Each filter basket of a pool robot fills through a slot in its floor. When the pump stops, or the basket is lifted out, something must shut that slot and keep the dirt in. That is your part: five a machine, 7,500 a year.

The slot ends in a flat rim, which is zero. Measured from its centre, the opening is 143 x 33 mm and the rim 149 x 39. Three 2.9 mm screws stand beside it at x = -55, 0 and 55, y = 26. The basket's walls are at x = ±80 and y = ±33. Water rises through at 8 m3/h and must open the part by itself. Lifted out full, the basket holds 168 mm of water above the rim, about 8 N on the opening. Chlorinated water, leaves, grit.

A plain rubber sheet makes its own hinge and seal, but it cannot span the slot. At 1.5 mm thick, with a modulus near 5 MPa, it would sag some 19 mm under the water above and fall through. So I press it in EPDM with 13 ribs, 2.4 wide and 4 high, which lie across the slot and rest over both edges of the rim. The sag drops to about 1 mm.

The ribs end at y = 18.5, short of the screws. The bare strip between is the hinge, thin enough for the rising water to lift the flap.

The sheet is 154 x 54, set 4 mm off centre toward the screws. It covers the opening by 5 mm or more all round and stays clear of the basket's walls. The ribs stand on top, so the sealing side is flat.

The part in CadQuery (millimetres):

```python
"""Intake flap. It hinges beside its screws; the ribs bridge the slot and bear the water above when the robot is lifted out."""

import cadquery as cq

CLEAR = {2.9: 3.2, 3: 3.4, 3.5: 3.9, 4: 4.5, 4.2: 4.6, 4.8: 5.2, 5: 5.5, 6: 6.6}
INTAKE = (140, 30)
RUBBER_T, SOFT_R = 1.5, 5
FLAP = (154, 54)
FLAP_SCREWS = [(x, 26) for x in (-55, 0, 55)]
FLAP_RIB, FLAP_RIBS = (2.4, 40, 4), 13


sheet = (
    cq.Workplane("XY", origin=(0, 4, 0))
    .rect(*FLAP)
    .extrude(RUBBER_T)
    .edges("|Z")
    .fillet(SOFT_R)
    .faces(">Z")
    .workplane(origin=(0, 0, 0))
    .pushPoints(FLAP_SCREWS)
    .hole(CLEAR[2.9])
)

ribs = (
    cq.Workplane("XY", origin=(0, -1.5, RUBBER_T))
    .rarray(INTAKE[0] / (FLAP_RIBS - 1), 1, FLAP_RIBS, 1)
    .rect(*FLAP_RIB[:2])
    .extrude(FLAP_RIB[2], taper=2)
)

result = sheet.union(ribs)
```
